Wanted: the hinge of a nylon track, 236,000 a year.

- Two links meet in nine interleaved knuckles across 40 mm.
- One link's four knuckles have 1.4 mm bores and must turn freely. The other's five have bores of 1.25 ±0.045, with a small countersink at both outer ends.
- The outermost knuckles are 2.9 mm wide.
- Track pull is 23 N at peak.
- Nothing may stand out at either side of the track.
- It must stay in place while the track runs, but a teacher must be able to drive it out with a punch and put in a new one.
- Floors are dry, though nylon swells and softens somewhat in damp air.

A single pin through all nine knuckles has eight shear planes. At 23 N each carries 2.9 N, or 2.5 MPa on 1.2 mm wire, so a soft C10C steel will do. The wire passes even the narrowest bore of 1.205.

Retention comes from the pin itself, with no clip or head. The last 2.7 mm are knurled up to 1.35 +0.035/0 and pressed into an outer knuckle. The bite is 0.055 at the loosest pairing and 0.18 at the tightest. The knurl is shorter than the knuckle, so it never reaches the turning link.

The length of 39.6 lets the knurled end sit flush and the other end lie 0.4 inside, where a punch finds it. That end is pointed to find its way through the bores. In this number the pin is cut from wire, pointed in a die and knurled by rolling, with almost no waste, then blackened.

The part in CadQuery (millimetres):

```python
"""Track pin. Pointed at z = 0; the knurled end is pressed flush into a link's outer knuckle."""

import cadquery as cq

PIN_D, PIN_LENGTH, PIN_POINT, PIN_KNURL = 1.2, 39.6, 0.3, (1.35, 2.7)  # one pin through all nine knuckles, held by its knurled end and drifted out from the other
PIN_OUTLINE = [(0, 0), (PIN_D / 2 - PIN_POINT, 0), (PIN_D / 2, 2 * PIN_POINT), (PIN_D / 2, PIN_LENGTH - PIN_KNURL[1] - 0.1), (PIN_KNURL[0] / 2, PIN_LENGTH - PIN_KNURL[1]), (PIN_KNURL[0] / 2, PIN_LENGTH), (0, PIN_LENGTH)]

pin = cq.Workplane("XZ").polyline(PIN_OUTLINE).close().revolve(360, (0, 0, 0), (0, 1, 0))

result = pin
```
